Near the bottom of an oil tank, a magnetic M12 plug lets the old oil out. Its thread is 10 mm long and it seals with a ring 19 mm across. The tank's end wall is 3.04 mm aluminium sheet, too thin to hold that thread. It has a 20 mm hole for the piece wanted here, and 17 mm below the hole's centre the sheet starts to bend away. The plug is taken out at every oil change and must seal each time. The yearly need is four.

The wall needs thickness at one spot only, so I weld in a small turned boss of 6061. A 19.8 mm step fits the 20 mm hole, centres the boss and fills the wall's thickness.

Outside, the boss is 25 mm across and 10 mm long. Its radius of 12.5 mm leaves 4.5 mm of flat sheet above the bend for the weld. Its face is wide enough for the 19 mm sealing ring with a margin all round.

With the step, the thread can run through 13 mm of metal, so the plug's whole 10 mm engages and doesn't touch bottom. I have the thread tapped after welding, because the heat would pull a finished one out of shape. The sealing face lies 10 mm out from the weld for the same reason.

CAD program (FreeCAD, mm):

```python
"""Drain boss."""

import FreeCAD as App
import Part
from FreeCAD import Vector

SHEET = 3.04
DRAIN_HOLE = 20
DRAIN_THREAD = 12
DRAIN_BOSS_L = 10


def chamfered(corners):
    """The (r, z) outline of a turned piece from corners (diameter, z) or (diameter, z, chamfer)."""
    points, outline = [Vector(c[0] / 2, 0, c[1]) for c in corners], []
    for k, (corner, p) in enumerate(zip(corners, points)):
        neighbours = points[k - 1], points[(k + 1) % len(points)]
        if len(corner) > 2:
            outline += [p + (q - p).normalize() * corner[2] for q in neighbours]
        else:
            outline.append(p)
    return outline


def half_section(corners):
    outline = chamfered(corners)
    return Part.Face(Part.makePolygon(outline + outline[:1]))


DRAIN_BOSS = [(DRAIN_THREAD, -SHEET), (DRAIN_HOLE - 0.2, -SHEET, 0.5), (DRAIN_HOLE - 0.2, 0), (25, 0), (25, DRAIN_BOSS_L, 0.5), (DRAIN_THREAD, DRAIN_BOSS_L)]

boss = half_section(DRAIN_BOSS).revolve(Vector(0, 0, 0), Vector(0, 0, 1), 360)

result = boss
Part.show(result)
```
